- One half of the smooth white skin over a robot arm's shoulder link. The other half meets it on the plane x = 0; this one covers −x.
- Datum: the point where the link's two joint axes cross, one along z, the other along y.
- The skin runs between two bands, both 93 mm across: one ends at z = −110.6, the other begins at y = 56. The lower band turns against it, so a narrow gap must stay.
- Inside: a bracket 62 mm wide, and a ring 84 mm across about the y axis, with flats at x = ±41.5.
- M3 threads in the metal, facing −x: at x = −41.5, y = 28.5, z = 0, and at x = −31, y = 0, z = −103.
- Load: bumps and hands. It comes off for service.
- 10 a year.

A skin that turns a right angle between two round ends is curved both ways. Ten a year won't pay for a mould, so it is sintered in PA12, then filled and painted gloss white.

The wall is 2.2 mm, which leaves over 2 mm of air round the 84 mm ring. The ends stop at z = −110 and y = 55.4, 0.6 mm short of each band. The split on x = 0 lets the half come straight off sideways. Its edge stands back 0.4 mm from that plane, because sintering holds about ±0.3 mm and the paint adds some 0.1 mm: at worst the edge just reaches x = 0. Only 0.05 mm back, it could end up 0.35 mm past x = 0, and the halves would meet before their bosses sit on the metal. The other half's designer is asked for the same 0.4 mm.

Both screw points lie well inside the skin, one of them by 15 mm. Bosses 10 mm across reach in to the metal, and the screws sit at the bottom of 6.2 mm pockets with 2.2 mm of nylon under their heads. With both split edges 0.4 mm back, tightening therefore presses short solid nylon on metal and doesn't bend the wall.

The part in CadQuery (millimetres):

```python
"""Shoulder shell A. One half of a link's skin."""

import math
import cadquery as cq

FACE = [-110, 94, -83, 88, -168.5, 22, -19]  # each joint's output face, along its axis from the origin of the link that it turns
WALL = 2.2
SHOULDER_ROWS = [(46.5, -110, -46.5, -110, -46.5, 46.5, 2), (46.5, -80, -46.5, -85, -46.5, 46.5, 2), (46.5, -56, -46.5, -30, -46.5, 46.5, 2),
                 (46.5, -46.5, -46.5, 46.5, -46.5, 46.5, 2.1), (52, -46.5, 30, 46.5, -46.5, 46.5, 2), (55.4, -46.5, 55.4, 46.5, -46.5, 46.5, 2)]
SHELL_SEAT, SHELL_BOSS, SHELL_POCKET = 2.2, 10, 6.2  # under a shell screw's head, boss, pocket for the head
CLEAR = {2.5: 2.9, 3: 3.4, 4: 4.5, 5: 5.5, 6: 6.6, 8: 9}  # ISO 273 clearance holes
FLANGE_THICK = 7

# the large joint and its chair bracket
od, race_wide, cup_long, spline_wide = 84, 10, 21.5, 7.5
race_back = -FLANGE_THICK - race_wide
cup_face = race_back - 3.5
spline_back = cup_face - cup_long - spline_wide
seat = spline_back - 9.5
outer, back = 31, 22
high, out = -FACE[0], FACE[1]

LOFT_STEPS = 16  # sections along each span of the skin


def inside_of(rows, wall):
    """The rows of the room in a limb, which runs past both ends."""
    room = []
    for k, row in enumerate(rows):
        steps = [[q - p for p, q in zip(a, b)] for a, b in zip(rows[max(k - 1, 0):k + 1], rows[max(k - 1, 0) + 1:k + 2])]
        new = []
        for i, way in ((0, -1), (2, 1)):
            runs = [cq.Vector(s[i], s[i + 1]).normalized() for s in steps]
            mitre = (runs[0] + runs[-1]) * (1 / (1 + runs[0].dot(runs[-1])))
            past = runs[0] * (wall * ((k == len(rows) - 1) - (k == 0)))
            new += [row[i] + way * wall * mitre.y + past.x, row[i + 1] - way * wall * mitre.x + past.y]
        run = sum(math.hypot(s[0] + s[2], s[1] + s[3]) / 2 for s in steps)
        room.append((*new, *(row[i] + way * wall * math.hypot(1, sum(s[i] for s in steps) / run) for i, way in ((4, 1), (5, -1))), row[6]))
    return room


def ring(quarters):
    """The closed wire of a section from the control points of its four quarters."""
    return cq.Wire.assembleEdges([cq.Edge.makeBezier(quarter) for quarter in quarters])


def blend(a, b, c, t):
    """The section at t on the way from a to c, drawn toward b."""
    return [[p * (1 - t) ** 2 + q * (2 * t * (1 - t)) + r * t ** 2 for p, q, r in zip(*quarter)] for quarter in zip(a, b, c)]


def skin(rows, wall=0.0):
    """A smooth limb that starts and ends on its first and last row and rounds off those between; with a wall, the room inside it."""
    sections = []
    for y0, z0, y1, z1, x0, x1, full in inside_of(rows, wall) if wall else rows:
        centre = cq.Vector(x0 + x1, y0 + y1, z0 + z1) * 0.5
        deep, wide = cq.Vector(0, y0 - y1, z0 - z1) * 0.5, cq.Vector(x1 - x0, 0, 0) * 0.5
        handle = (8 * 2 ** (-1 / full) - 4) / 3
        sections.append([[centre + a, centre + a + b * handle, centre + b + a * handle, centre + b]
                         for a, b in ((deep, wide), (wide, deep * -1), (deep * -1, wide * -1), (wide * -1, deep))])
    joints = [sections[0]]
    for a, b in zip(sections[1:-2], sections[2:-1]):
        joints.append([[(p + q) * 0.5 for p, q in zip(u, v)] for u, v in zip(a, b)])
    joints.append(sections[-1])

    faces = [cq.Face.makeFromWires(ring(section)) for section in (sections[0], sections[-1])]
    for a, b, c in zip(joints, sections[1:-1], joints[1:]):
        span = cq.Solid.makeLoft([ring(blend(a, b, c, k / LOFT_STEPS)) for k in range(LOFT_STEPS + 1)])
        faces += [face for face in span.Faces() if face.geomType() != "PLANE"]
    return cq.Workplane(obj=cq.Solid.makeSolid(cq.Shell.makeShell(faces)))


def peg(x, y, z, diameter, length):
    """A cylinder that runs from that point toward -X."""
    return cq.Workplane("YZ", origin=(x, 0, 0)).moveTo(y, z).circle(diameter / 2).extrude(-length)


way = -1

# where the shell half is screwed to the chair bracket
seats = [(way * (od / 2 - 0.5), (back + out + seat) / 2, 0), (way * outer, 0, 7 - high)]

# the room inside, less the bosses that reach in to the bracket
room = skin(SHOULDER_ROWS, WALL)
for x, y, z in seats:
    room = room.cut(peg(x, y, z, SHELL_BOSS, 40), clean=False)

shell = skin(SHOULDER_ROWS).cut(room, clean=False)
for x, y, z in seats:
    shell = shell.cut(peg(x, y, z, CLEAR[3], SHELL_SEAT), clean=False)
    shell = shell.cut(peg(x - SHELL_SEAT, y, z, SHELL_POCKET, 40), clean=False)

gap, far = way * 0.4, way * 200  # the split edge stands back by what sintering (0.3) and paint (0.1) can add
side = cq.Workplane("XY", origin=(far, 0, 0)).box(gap - far, 200, 400, centered=(False, True, True))

result = shell.intersect(side, clean=False)
```
